The tall doors of a 3D printer consist of 3 mm sheet over a 3 mm clear pane, and each needs a backing member along its hinge edge, 240 a year, to stiffen it and anchor its three hinges. From the pin and the door's mid-height, M5 x 20 hinge screws enter 15 mm in, in pairs 30 mm apart centred at -617, 0 and 617 mm, and pass 11.4 mm of hinge, sheet and pane first. Behind the pane the member has to stay between a draught strip that ends 5 mm from the pin and a window that begins at 32 mm, within a height of 1512 mm, and within 21 mm of the pane's back, where at one door a grease nipple on the bed's lift passes; the heaviest door weighs about 9 kg with its centre 450 mm out, which pulls the top hinge with 88 x 450 / 1234 = 32 N.

Door sheet and pane are too thin to hold hinge screws that are worked every day, so the thread belongs in this bar. The screws have 20 - 11.4 = 8.6 mm left for it. A tube's wall would use only part of that, so I chose solid flat bar.

The bar is 6063-T6, 12.7 x 19.05 mm, sawn to 1508 mm, drilled and tapped in a jig and anodised black. Its narrow side lies on the pane, centred on the screws. It covers 8.7 to 21.3 mm from the pin, clear of both draught strip and window.

The deeper side stands out from the door, where it resists bowing. That gives 12.7 x 19.05³ / 12 = 7300 mm⁴, against 3250 mm⁴ if the bar lay flat. At 19.05 mm it ends 2 mm short of the lift's grease nipple, so a deeper bar would not do.

The six M5 holes are blind and 10 mm deep, enough for the screws, and the back stays smooth. Both ends stay 2 mm clear of the draught strip.

CAD program (build123d, mm):

```python
"""Hinge stile. A bar along y behind the pane, its front face at z = 0.

x = 0 is the line of the hinge screws, 15 from the pin; y = 0 is the door's mid-height.
"""

from collections import namedtuple
from build123d import *

Series = namedtuple("Series", "grid slot mouth lip wide knee floor core tap web nut")
B8 = Series(30, 8, 8.2, 2.2, 16.5, 5.2, 9, 6.8, 8, 2.2, (16, 4.2, 1.8, 1.6))
LOW = (Align.CENTER, Align.CENTER, Align.MIN)
CUT = Mode.SUBTRACT


def span(size, middle=0):
    return middle - size / 2, middle + size / 2


def cells(count, series):
    return [(k - (count - 1) / 2) * series.grid for k in range(count)]


STILE = 19.05
STILE_LONG = 1508
STILE_BAR = 12.7
STILE_TAP = 10
HINGE_LEVELS = (-617, 0, 617)


def block(xs, ys, zs, mode=Mode.ADD):
    with Locations((sum(xs) / 2, sum(ys) / 2, sum(zs) / 2)):
        Box(abs(xs[1] - xs[0]), abs(ys[1] - ys[0]), abs(zs[1] - zs[0]), mode=mode)


def rounds(d, z0, z1, points=((0, 0),), plane=Plane.XY, mode=Mode.ADD):
    """Cylinders from z0 to z1 over a plane."""
    with Locations(*[Location(plane) * Pos(u, v, min(z0, z1)) for u, v in points]):
        Cylinder(d / 2, abs(z1 - z0), align=LOW, mode=mode)


def bores(d, z0, z1, points=((0, 0),), plane=Plane.XY):
    rounds(d, z0, z1, points, plane, CUT)


def hinge_holes(u, levels, series):
    return [(u, level + v) for level in levels for v in cells(2, series)]


with BuildPart() as bar:
    block(span(STILE_BAR), span(STILE_LONG), (-STILE, 0))
    bores(5, -STILE_TAP, 0, hinge_holes(0, HINGE_LEVELS, B8))

result = bar.part
```
